A lift column's open front needs a guard that keeps hands off the turning screw while two carriages run up and down behind it. Carriage faces pass 1.5 mm behind the guard's mounting plane and the arms' flat backs 5.5 mm in front of it, joined by lips that leave 135 mm between them; it is held only at its ends, on M3 threads at 0 and ±26 mm from the centreline, 8 mm above the base plate, and at 0 and ±35 mm, 921 mm above it, where a recess 131 mm wide and 4.5 mm deep ends at 928.5 mm. Two glide tapes, 0.5 mm thick, will be stuck to its back; the air is clean, people may lean on it, and 200 are needed a year. The column's front edges lie 17 mm behind the mounting plane; the host tool's interlocked enclosure keeps hands from the carriages and from the slots beside the guard.

Between carriages and arms there are 7 mm. A flat 4 mm sheet leaves 1.5 mm on both sides, and at 130 mm wide it clears each lip by 2.5 mm. The carriages need the 17 mm slot between its back and the column on each side, and fingers can reach the screw through it. The sheet guards the front alone, so the lift may run only with the enclosure shut.

Held only at its ends over 913 mm, it is a slender strip: 192 × 70 000 × 693 / 913³ gives about 12 N/mm at the middle. A push of 12 N therefore closes the 1.0 mm left under the tapes. I accept that, since the tapes then slide on the carriages.

Folded edges would stiffen it, but there is no depth for them. The sheet is levelled 5052-H32, because a bow would use up the gap. It is laser cut with 3 mm corners, and anodised so that it wipes clean.

All six holes are countersunk, which keeps the screw heads out of the arms' path. The ends stop 0.5 mm short of base plate and recess.

The part in OpenSCAD (millimetres):

```openscad
// Front cover. y = 0 is its back, on the mounting plane; z = 0 is the underside of the base plate, BASE_T below the face that it stands over.

$fn = 96;
eps = 0.01;

M = 3;
CLEARANCE = 3.4;  // for M3
BASE_T = 10;
COLUMN_L = 915;
COLUMN_TOP = BASE_T + COLUMN_L;
COVER_W = 130;
COVER_T = 4;
COVER_R = 3;
COVER_LAP = 13;
COVER_GAP = 0.5;
COVER_LOW = [for (k = [-1:1]) [k * 26, 18]];
COVER_HIGH = [for (k = [-1:1]) [k * 35, COLUMN_TOP + 6]];

// A countersunk hole down from z = 0, for a screw of size m.
module countersink(m, through) {
    head = 2.3 * m;
    rotate_extrude()
        polygon([
            [0, eps],
            [head / 2 + eps, eps],
            [CLEARANCE / 2, -(head - CLEARANCE) / 2],
            [CLEARANCE / 2, -through - eps],
            [0, -through - eps]
        ]);
}

module plate() {
    low = BASE_T + COVER_GAP;
    high = COLUMN_TOP + COVER_LAP;
    translate([0, COVER_T, 0])
        rotate([90, 0, 0])
            linear_extrude(COVER_T)
                offset(r = COVER_R)
                    offset(delta = -COVER_R)
                        translate([-COVER_W / 2, low])
                            square([COVER_W, high - low]);
}

difference() {
    plate();
    for (p = concat(COVER_LOW, COVER_HIGH))
        translate([p[0], COVER_T, p[1]])
            rotate([-90, 0, 0])
                countersink(M, COVER_T);
}
```
